Please design the longest section of a patient lift's boom, the one the actuator pushes on. Work along its centre line from the rear joint. The section behind meets yours there at a 33° kink; the one in front follows at 560 mm, with a 27° kink the same way. All three share one profile, which you choose, at most 42 mm wide so that it passes the mast head.

Two 6 mm lugs, with inner faces 28 mm apart, are welded to your underside. They hold the actuator's pin 80 mm along. A 140 kg patient causes 1,100 N m of bending at the lugs. If the boom snags, the drive pushes until its cut-off, and that becomes 1,910 N m, which must not bend anything for good. Yearly need: 100.

The snagged boom decides the profile. A 40 mm square tube with 4 mm walls has roughly 6 cm³ and would see over 300 MPa, too near the 355 MPa yield of S355. Standing 60 mm high, the same width and wall give 10.9 cm³: 175 MPa at the cut-off and 101 MPa with the patient.

The 40 mm width also suits the lugs. Their outer faces are 40 mm apart, so they stand under the tube's side walls and push straight into them instead of denting the bottom wall.

I leave the tube without any holes, since its most loaded place is right at the lugs. The ends are mitred at half of each kink, 16.5° behind and 13.5° in front, so equal outlines meet and the seam runs all round. Sawing stock box section needs no tooling. The boom is powder-coated once welded.

The model, in FreeCAD:

```python
"""Boom middle."""

import math
import FreeCAD as App
import Part
from FreeCAD import Vector


def tan(a):
    return math.tan(math.radians(a))


BOOM_W = 40
BOOM_H = 60
BOOM_WALL = 4
BOOM_R = 5
MIDDLE_L = 560
FIRST_KINK = 33
SECOND_KINK = 27


def rounded_bar(w, h, r):
    """A bar along z with rounded corners, longer than the tube at both ends."""
    length = MIDDLE_L + 2 * BOOM_H
    bar = Part.makeBox(w, h, length, Vector(-w / 2, -h / 2, -BOOM_H))
    return bar.makeFillet(r, [e for e in bar.Edges if abs(e.Length - length) < 1e-6])


tube = rounded_bar(BOOM_W, BOOM_H, BOOM_R).cut(
    rounded_bar(BOOM_W - 2 * BOOM_WALL, BOOM_H - 2 * BOOM_WALL, BOOM_R - BOOM_WALL)
)

# Side view of the tube, with the bevels of both ends
start_rise = BOOM_H * tan(-FIRST_KINK / 2)
end_rise = BOOM_H * tan(SECOND_KINK / 2)
side = Part.Face(Part.makePolygon([
    Vector(-BOOM_W, -BOOM_H, -start_rise),
    Vector(-BOOM_W, BOOM_H, start_rise),
    Vector(-BOOM_W, BOOM_H, MIDDLE_L + end_rise),
    Vector(-BOOM_W, -BOOM_H, MIDDLE_L - end_rise),
    Vector(-BOOM_W, -BOOM_H, -start_rise),
]))
tube = tube.common(side.extrude(Vector(2 * BOOM_W, 0, 0)))

result = tube
Part.show(result)
```
